The tray of a rack shelf is screwed to this moving member of a ball slide. Datum: its tray-side face, its centre line, and the shelf's front plane when shut. M4 tray screws arrive 70 and 230 mm back, on centre. Two rows of 4 mm balls, 5.2 mm in and 11 mm above and below centre, join it to the middle member, whose web is 9.1 mm in; they bear 74 N and 6 N m. Cages of 3.2 mm plastic rod carry the balls and must not run out at the rear. It holds a stop pack from 262 to 312 mm that pushes rearward with 410 N, and a 15 mm block from 35.1 mm. Both are 15.4 mm wide, with side beads 18.2 mm wide and 1.4 mm thick, centred 2 mm in. A fork with arms 6.6 mm apart, 7.6 to 9.1 mm in, must catch a face 243 mm back. Shut, its end rests at 337 mm on a bumper whose soft 5.9 mm round nose, 331.5 mm back on a 4.5 mm neck, should hold it. Yearly need: 40,000.

I roll form this from 1 mm S235 and zinc plate it. The lips curl into raceways with 35 degree flanks, and the corners behind them make a dovetail that holds the beads of the blocks without any fastener.

The pack's push goes into two lips pressed 5.5 mm inward from the web at 312 mm. They meet the last block over about 10 mm², which is some 42 MPa at 410 N. Low tabs keep the pack and the front block from sliding out of place, and a 15 mm tab closes the front end. The lips and this end tab are pressed last, on the plated part, once the pack and the front block are in, as neither can pass them. A 6 mm wide tab with its rear face at 243 mm stands inward for the fork.

The rear end has a keyhole: a 6 mm hole, a 5.1 mm throat that the nose must squeeze through, and a mouth that opens to 6.6 mm to lead it in. Clinch nuts in two 5.4 mm holes take the tray screws, as 1 mm of strip can't hold a thread. The rear raceway ends are pressed flat to keep the ball cages in.

The part in CadQuery (millimetres):

```python
"""Inner member.

The tray-side face is at x = 13, and x falls toward the middle member. y runs rearward from the shelf's front plane
when shut, z from the centre line. In the sections u is x and v is z.
"""

import cadquery as cq
from math import copysign, cos, radians, sin, tan

CLINCH_HOLE = 5.4
SLIDE_W = 13
STRIP_T = 1
INNER_Y = 35
SHUT_Y = 337
TRAY_SCREW_Y = (70, 230)  # both stand in front of the rack when the tray is out
BALL_D = 4
BALL_PLAY = 0.03
RACE_R = BALL_D / 2 + BALL_PLAY
FLANK = 35  # slope of both sides of every raceway
BALL_U = 7.8
INNER_BALL_V = 11
LIP_REACH = 2.4
STAKE_L, STAKE_W, STAKE_V = 2.5, 5.8, 0.55  # a raceway's end is pressed flat, to this far from the balls' centres, and keeps the cage in
STOP_W, STOP_V = 14, 5.5  # across the roots of the two lips, and the place of each from the centre line
LIPS_Y, LIPS_L, LIPS_H = 312, 12, 5.5
BLOCK_L = 15
BLOCK_PLAY = 0.1
BUFFER_L = 20
BUFFER_Y = LIPS_Y - BLOCK_L - BUFFER_L
FRONT_BLOCK_Y, STRIKER_Y = INNER_Y + BLOCK_PLAY, BUFFER_Y - BLOCK_L
INNER_HOLD_Y, HOLD_W, HOLD_L = 243, 6, 9  # rear face, width and length of the tab that the fork catches
TAB_GAP, TAB_R, LANCE_L, LANCE_RISE, KEEPER_W = 1.2, 1.5, 4, 22, 10
END_TAB_L, END_TAB_W = 8, 15  # closes the inner member's front end
NOSE_D = 6
NOSE_L = 5.5
THROAT_W, MOUTH_W, MOUTH_L = 5.1, 6.6, 2


def lance(face, way, side, width):
    """A low tab whose tip, at y = face, points to the rear (way 1) or the front (-1) and rises toward +u (side 1) or -u (-1)."""
    rise = radians(LANCE_RISE)
    reach = (TAB_R + STRIP_T / 2) * sin(rise) + (LANCE_L - TAB_R * rise) * cos(rise)
    return face - way * reach, way * LANCE_L, side * LANCE_RISE, width


END_TAB = (INNER_Y, -END_TAB_L, -90, END_TAB_W)
INNER_TABS = [lance(FRONT_BLOCK_Y + BLOCK_L, -1, -1, KEEPER_W), lance(STRIKER_Y, 1, -1, KEEPER_W),
              (INNER_HOLD_Y - TAB_R - STRIP_T / 2, HOLD_L, -90, HOLD_W)]
LIPS = [(1, STOP_V), (0, STOP_V)]
INNER_LIPS = (LIPS_Y, LIPS_L, -LIPS_H, LIPS)
INNER_STAKES = [(SHUT_Y - STAKE_L, INNER_BALL_V, -1)]
INNER_HOLES = [(y, 0, CLINCH_HOLE) for y in TRAY_SCREW_Y] + [(SHUT_Y - NOSE_L, 0, NOSE_D)]


def raceway(v, side, *ends):
    """Middle line of two flanks that hold a ball from above (side 1) or below (-1), from one u to another."""
    apex = v + side * (RACE_R + STRIP_T / 2) / cos(radians(FLANK))
    return [(u, apex - side * abs(u - BALL_U) * tan(radians(FLANK))) for u in (ends[0], BALL_U, ends[1])]


def both_sides(half):
    return [(u, -v) for u, v in reversed(half)] + half


def channel(lip):
    """Section of a slide member, with the same lip above and below."""
    corners = both_sides(lip)
    return corners, [RACE_R if u == BALL_U else STRIP_T for u, _ in corners[1:-1]], STRIP_T


def fold(corners, t, r):
    """Section whose bends all have the same inside radius."""
    return corners, [r] * (len(corners) - 2), t


INNER = channel(raceway(INNER_BALL_V, -1, SLIDE_W - STRIP_T / 2, BALL_U - LIP_REACH))
THROAT = both_sides([(SHUT_Y - NOSE_L, THROAT_W / 2), (SHUT_Y - MOUTH_L, THROAT_W / 2), (SHUT_Y, MOUTH_W / 2)])


def skin(section, shift):
    """Points of a section's middle line moved to its left: the start, three for the arc of each bend, and the end."""
    corners, radii, t = section
    points = [cq.Vector(u, v, 0) for u, v in corners]
    ways = [(b - a).normalized() for a, b in zip(points, points[1:])]
    lefts = [cq.Vector(-way.y, way.x, 0) for way in ways]
    line = [points[0] + lefts[0] * shift]
    for i, inside in enumerate(radii):
        corner, r = points[i + 1], inside + t / 2
        half_turn = ways[i].getAngle(ways[i + 1]) / 2
        reach = r * tan(half_turn)
        middle = corner + (ways[i + 1] - ways[i]).normalized() * (r / cos(half_turn) - r)
        line += [corner - ways[i] * reach + lefts[i] * shift,
                 middle + (lefts[i] + lefts[i + 1]).normalized() * shift,
                 corner + ways[i + 1] * reach + lefts[i + 1] * shift]
    line.append(points[-1] + lefts[-1] * shift)
    return [(p.x, p.y) for p in line]


def draw_skin(outline, line):
    """Draw on from the first point of a skin to its last."""
    for i in range(1, len(line) - 1, 3):
        outline = outline.lineTo(*line[i]).threePointArc(line[i + 1], line[i + 2])
    return outline.lineTo(*line[-1])


def rail(section, front, rear):
    """A section in x and z that runs from y = front to y = rear."""
    t = section[2]
    near, far = skin(section, t / 2), skin(section, -t / 2)[::-1]
    outline = draw_skin(cq.Workplane("XZ", origin=(0, rear, 0)).moveTo(*near[0]), near)
    outline = draw_skin(outline.lineTo(*far[0]), far)
    return outline.close().extrude(rear - front)


def web_u(section):
    corners = section[0]
    return corners[len(corners) // 2][0]


def bent_tab(u, root, length, rise, width):
    way, side = copysign(1, length), copysign(1, rise)
    bend = radians(abs(rise))
    straight = abs(length) - TAB_R * bend
    inner, outer = TAB_R - STRIP_T / 2, TAB_R + STRIP_T / 2

    def at(r, angle, run=0):
        """Point at a radius and an angle of the bend, and then straight on."""
        return (u + side * (TAB_R - r * cos(angle) + run * sin(angle)),
                root + way * (r * sin(angle) + run * cos(angle)))

    return (
        cq.Workplane("XY")
        .moveTo(*at(inner, 0))
        .threePointArc(at(inner, bend / 2), at(inner, bend))
        .lineTo(*at(inner, bend, straight))
        .lineTo(*at(outer, bend, straight))
        .lineTo(*at(outer, bend))
        .threePointArc(at(outer, bend / 2), at(outer, 0))
        .close()
        .extrude(width / 2, both=True)
    )


def member(section, front, rear, tabs, stops, stakes, holes):
    """A rolled slide member, with its tabs and stops in their windows, its staked raceways and its holes."""
    u = web_u(section)
    part = rail(section, front, rear)
    web = cq.Workplane("YZ", origin=(u, 0, 0))
    for root, length, _, width in tabs:
        reach = length + copysign(TAB_GAP, length)
        part = part.cut(web.moveTo(root + reach / 2, 0).rect(abs(reach), width + 2 * TAB_GAP).extrude(STRIP_T / 2, both=True))
    for y, length, *_ in stops:
        part = part.cut(web.moveTo(y + length / 2, 0).rect(length + 2 * TAB_GAP, STOP_W).extrude(STRIP_T / 2, both=True))
    for y, v, size in holes:
        part = part.cut(web.moveTo(y, v).circle(size / 2).extrude(STRIP_T / 2, both=True))
    for tab in tabs:
        part = part.union(bent_tab(u, *tab))
    for y, length, height, line in stops:
        half = rail(fold([(u + share * height, v) for share, v in [*line, (0, STOP_W / 2 + TAB_GAP / 2)]], STRIP_T, STRIP_T), y, y + length)
        part = part.union(half).union(half.mirror("XY"))
    for y, v, side in stakes:
        for way in (-1, 1):
            flat = cq.Workplane("XY", origin=(BALL_U, y + STAKE_L / 2, way * (v + side * STAKE_V)))
            part = part.cut(flat.rect(STAKE_W, STAKE_L).extrude(way * side * (RACE_R + STRIP_T - STAKE_V + BLOCK_PLAY)))
            part = part.union(flat.rect(STAKE_W, STAKE_L).extrude(way * side * STRIP_T))
    return part


inner = member(INNER, INNER_Y, SHUT_Y, [END_TAB, *INNER_TABS], [INNER_LIPS], INNER_STAKES, INNER_HOLES)
# the keyhole's throat and lead-in
inner = inner.cut(cq.Workplane("YZ").polyline(THROAT).close().extrude(SLIDE_W))

result = inner
```
